Floor of a drop probe, three a year, for vacuum. Launch qualification: 2,500 N along and across. Datum: underside centre, z up, mm.

Below:
- Ring, radius 84 to 101.5: twelve M5 on radius 90 from 15°; 3 mm dowels at 30° and 210°.
- Four 12 mm plungers, 42 N, reaching z = 5 at x = -44, 46; y = -47.5, 42.5.
- Yoke: M4 at (±13, 0).
- Switches: M10 x 0.75 at (±26, 60).
- Umbilical: 14 mm at (0, 60), M3 at x = -11, 13.
- Antenna: M3 at (±20, -28), (±20, -68); 12 mm feed at (0, -57).
- 6 mm post to z = 0.6 at (-134, 0).

Above z = 8:
- Web on y = 0: M4 at x = 0, ±38, ±76; 4 mm dowels at ±62.
- Walls, outside corners (±84.2, ±86), (±134, ±26.7): 8 mm thick at y = ±86, otherwise 3. M3 at z = 13: x = 0, ±44; y = ±11; ±18 from facet middles.

One milled 6061-T6 plate keeps ring, web and walls in register. The floor is 8 mm thick, enough for the M5 threads.

The ring reaches radius 101.5 but the walls stop at y = 86. So the outline bulges to radius 104 on both wide sides and covers the ring. The web's outer screws stand close to the ring, so launch load bends the floor little.

A rim 7 mm wide and 10 high stands inside the walls and takes their M3 screws at mid-height.

The plungers enter 13 mm seats, 5 mm deep with a lead-in; 3 mm of floor is left above them. A shallow 10 mm recess clears the post. The web's screws are countersunk from below.

Two pockets with a 3 mm floor save mass. The front one is 30 mm wide, to pass between the antenna's screws. Upright holes are made from below while the plate is solid. The surface stays bright, so the bare underside radiates little.

CAD program (FreeCAD, mm):

```python
"""Deck. It is left bright, so that its bare underside radiates little."""

import math
import FreeCAD as App
import Part
from FreeCAD import Vector

CLEAR = {2: 2.4, 2.5: 2.9, 3: 3.4, 4: 4.5, 5: 5.5}
SINK = 2.24
LEAD_IN = 0.5
TIGHT = 0.02  # an undersize reamer grips a dowel
PLATE_T = 8
RING_H = 9
SPLIT_Z = PLATE_T + RING_H
DECK_Z = SPLIT_Z + RING_H
RING_BOLT_R = 90
RING_BOLTS = 12
RING_DOWEL_ANGLE = 30
SMALL_DOWEL = 3
HINGE_X = -134
YOKE_HOLES = [(-13, 0), (13, 0)]
PUSH_CENTRE = (1, -2.5)  # with the umbilical's pins and the switches, the pushers then act through the probe's centre of mass
PUSHERS = [(PUSH_CENTRE[0] + x, PUSH_CENTRE[1] + y) for x in (-45, 45) for y in (-45, 45)]
PLUNGER_L = 22
PLUNGER_LIFT = 1
SEAT_D, SEAT_DEEP = 13, PLATE_T + PLUNGER_LIFT + PLUNGER_L - DECK_Z
SWITCHES = [(-26, 60), (26, 60)]
SWITCH_D = 10
UMBILICAL, UMBILICAL_D, UMBILICAL_HOLES = (0, 60), 14, [(-11, 0), (13, 0)]  # the unequal holes let each half in one way only
SKIN_X, SKIN_Y, SKIN_FACE, FACET = 140, 92, 87, 50
ALLOWANCE = 6
DECK_T, BULGE_R, BULGE_FILLET, POST_ROOM, POST_ROOM_DEEP = 8, 104, 8, 10, 1.5
RIM_H, RIM_W, POCKET_R = 10, 7, 6
DECK_POCKETS, DECK_FLOOR = [((0, -27), (30, 32)), ((0, 27), (68, 32))], 3  # the front one lies between the antenna's screws
FLOOR_Z = DECK_Z + DECK_T
SHEET_T = 3
SHEET_R = 4
PANEL_T = 8
WALL_TOP = 320.5
BENCH_Z = 269
BENCH_T = 10
LOW_ROW, BENCH_ROW, TOP_ROW = FLOOR_Z + RIM_H / 2, BENCH_Z + BENCH_T / 2, WALL_TOP - RIM_H / 2
PANEL_SCREWS = {LOW_ROW: (-44, 0, 44), BENCH_ROW: (-60, 0, 60), TOP_ROW: (-11, 11)}
END_SCREW, FACET_SCREW = 11, 18
WEB_FOOT_SCREWS = (-76, -38, 0, 38, 76)
WEB_DOWELS = (-62, 62)
DOWEL = 4
ANTENNA_FEED = -9
FEED_HOLE = 12
DECK_ANTENNA_Y = -48
ANTENNA_HOLES = [(x, y) for x in (-20, 20) for y in (-20, 20)]
UP, DOWN = (0, 0, 1), (0, 0, -1)


def tan(angle):
    return math.tan(math.radians(angle))


def polar(r, angle):
    return r * math.cos(math.radians(angle)), r * math.sin(math.radians(angle))


def corners(inset, face_inset=None):
    """Corner of the wide face and corner of the end face, so far inside the insulating film, which hangs 6 mm outside the walls."""
    y = SKIN_Y - (inset if face_inset is None else face_inset)
    x = SKIN_X - inset
    facet_y = lambda at: SKIN_Y - inset / math.cos(math.radians(FACET)) - (at - SKIN_FACE) * tan(FACET)
    return (SKIN_FACE + (facet_y(SKIN_FACE) - y) / tan(FACET), y), (x, facet_y(x))


def upright(part):
    """The vertical edges of a prism."""
    return [e for e in part.Edges if e.BoundBox.ZLength > 1]


def octagon(z, height, inset, face_inset=None, radius=0):
    (a, b), (c, d) = corners(inset, face_inset)
    points = [(a, -b), (c, -d), (c, d), (a, b), (-a, b), (-c, d), (-c, -d), (-a, -b)]
    outline = Part.makePolygon([Vector(x, y, z) for x, y in points + points[:1]])
    prism = Part.Face(outline).extrude(Vector(0, 0, height))
    if radius:
        prism = prism.makeFillet(radius, upright(prism))
    return prism


def rim_outside(z, height):
    """What the walls close round: the outside of the rim."""
    return octagon(z, height, ALLOWANCE + SHEET_T, ALLOWANCE + PANEL_T, SHEET_R + 1.5)


def rim_inside(z, height, radius=POCKET_R):
    return octagon(z, height, ALLOWANCE + SHEET_T + RIM_W, ALLOWANCE + PANEL_T + RIM_W, radius)


def pockets(places, z, height, radius=POCKET_R):
    solids = []
    for (x, y), (length, width) in places:
        box = Part.makeBox(length, width, height, Vector(x - length / 2, y - width / 2, z))
        solids.append(box.makeFillet(radius, upright(box)))
    return solids


def flat(points, z, along=DOWN):
    """Holes (mouth, direction) that start at one height."""
    return [((x, y, z), along) for x, y in points]


def drill(part, holes, d, depth):
    return part.cut([Part.makeCylinder(d / 2, depth, Vector(*at), Vector(*along)) for at, along in holes])


def countersink(part, holes, d):
    return part.cut([Part.makeCone(SINK * d / 2, d / 2, (SINK - 1) * d / 2, Vector(*at), Vector(*along)) for at, along in holes])


def lead_in(part, holes, d, size=LEAD_IN, angle=90):
    return part.cut([Part.makeCone(d / 2 + size, d / 2, size / tan(angle / 2), Vector(*at), Vector(*along)) for at, along in holes])


WALL_X, WALL_Y = SKIN_X - ALLOWANCE, SKIN_Y - ALLOWANCE
FACET_OUT = Vector(*polar(1, 90 - FACET))  # out of the right rear facet
FACET_ALONG = Vector(*polar(1, 180 - FACET))
FACET_MID = (Vector(*corners(ALLOWANCE)[0]) + Vector(*corners(ALLOWANCE)[1])) * 0.5
RING_HOLES = [polar(RING_BOLT_R, 360 * (k + 0.5) / RING_BOLTS) for k in range(RING_BOLTS)]
RING_DOWELS = [polar(RING_BOLT_R, RING_DOWEL_ANGLE + turn) for turn in (0, 180)]


def turned_round(holes):
    """The same holes half a turn further round the probe's axis."""
    return [((-p[0], -p[1], p[2]), (-v[0], -v[1], v[2])) for p, v in holes]


def end_holes(row, z, depth=0):
    """Screws of the right end panel in one row, so far under its outer face."""
    holes = [((WALL_X - depth, y, z), (-1, 0, 0)) for y in (-END_SCREW, END_SCREW)]
    for side in (-1, 1) if row != BENCH_ROW else ():
        for along in (-FACET_SCREW, FACET_SCREW):
            at = FACET_MID + FACET_ALONG * along - FACET_OUT * depth
            holes.append(((at.x, side * at.y, z), (-FACET_OUT.x, -side * FACET_OUT.y, 0)))
    return holes


def rim_holes(row, z):
    """Tapped holes round a rim, for the four panels."""
    half = end_holes(row, z, SHEET_T) + [((x, PANEL_T - WALL_Y, z), (0, 1, 0)) for x in PANEL_SCREWS[row]]
    return half + turned_round(half)


UMBILICAL_SCREWS = [(UMBILICAL[0] + u, UMBILICAL[1] + v) for u, v in UMBILICAL_HOLES]


def deck_plan(height):
    plan = octagon(0, height, ALLOWANCE, radius=SHEET_R + SHEET_T)
    plan = plan.fuse(Part.makeCylinder(BULGE_R, height)).removeSplitter()
    nooks = [e for e in upright(plan) if abs(math.hypot(e.CenterOfMass.x, e.CenterOfMass.y) - BULGE_R) < 0.01]
    return plan.makeFillet(BULGE_FILLET, nooks)


DECK_ANTENNA_HOLES, DECK_FEED = [(x, DECK_ANTENNA_Y + y) for x, y in ANTENNA_HOLES], (0, DECK_ANTENNA_Y + ANTENNA_FEED)

deck = deck_plan(DECK_T)
rim = rim_outside(DECK_T, RIM_H).cut(rim_inside(DECK_T, RIM_H))
deck = deck.fuse(rim).removeSplitter()
deck = deck.cut(pockets(DECK_POCKETS, DECK_FLOOR, DECK_T))
deck = drill(deck, flat(RING_HOLES, 0, UP), 5, DECK_T)
deck = drill(deck, flat(RING_DOWELS, 0, UP), SMALL_DOWEL - TIGHT, DECK_T)
deck = drill(deck, flat(PUSHERS, 0, UP), SEAT_D, SEAT_DEEP)
deck = lead_in(deck, flat(PUSHERS, 0, UP), SEAT_D)
deck = drill(deck, flat(SWITCHES, 0, UP), SWITCH_D, DECK_T)
deck = drill(deck, flat([UMBILICAL], 0, UP), UMBILICAL_D, DECK_T)
deck = drill(deck, flat(UMBILICAL_SCREWS + DECK_ANTENNA_HOLES, 0, UP), 3, DECK_T)
deck = drill(deck, flat([DECK_FEED], 0, UP), FEED_HOLE, DECK_T)
deck = drill(deck, flat(YOKE_HOLES, 0, UP), 4, DECK_T)
deck = drill(deck, flat([(x, 0) for x in WEB_FOOT_SCREWS], 0, UP), CLEAR[4], DECK_T)
deck = countersink(deck, flat([(x, 0) for x in WEB_FOOT_SCREWS], 0, UP), 4)
deck = drill(deck, flat([(x, 0) for x in WEB_DOWELS], 0, UP), DOWEL - TIGHT, DECK_T)
deck = drill(deck, flat([(HINGE_X, 0)], 0, UP), POST_ROOM, POST_ROOM_DEEP)
deck = drill(deck, rim_holes(LOW_ROW, LOW_ROW - DECK_Z), 3, RIM_W)

result = deck.removeSplitter()
Part.show(result)
```
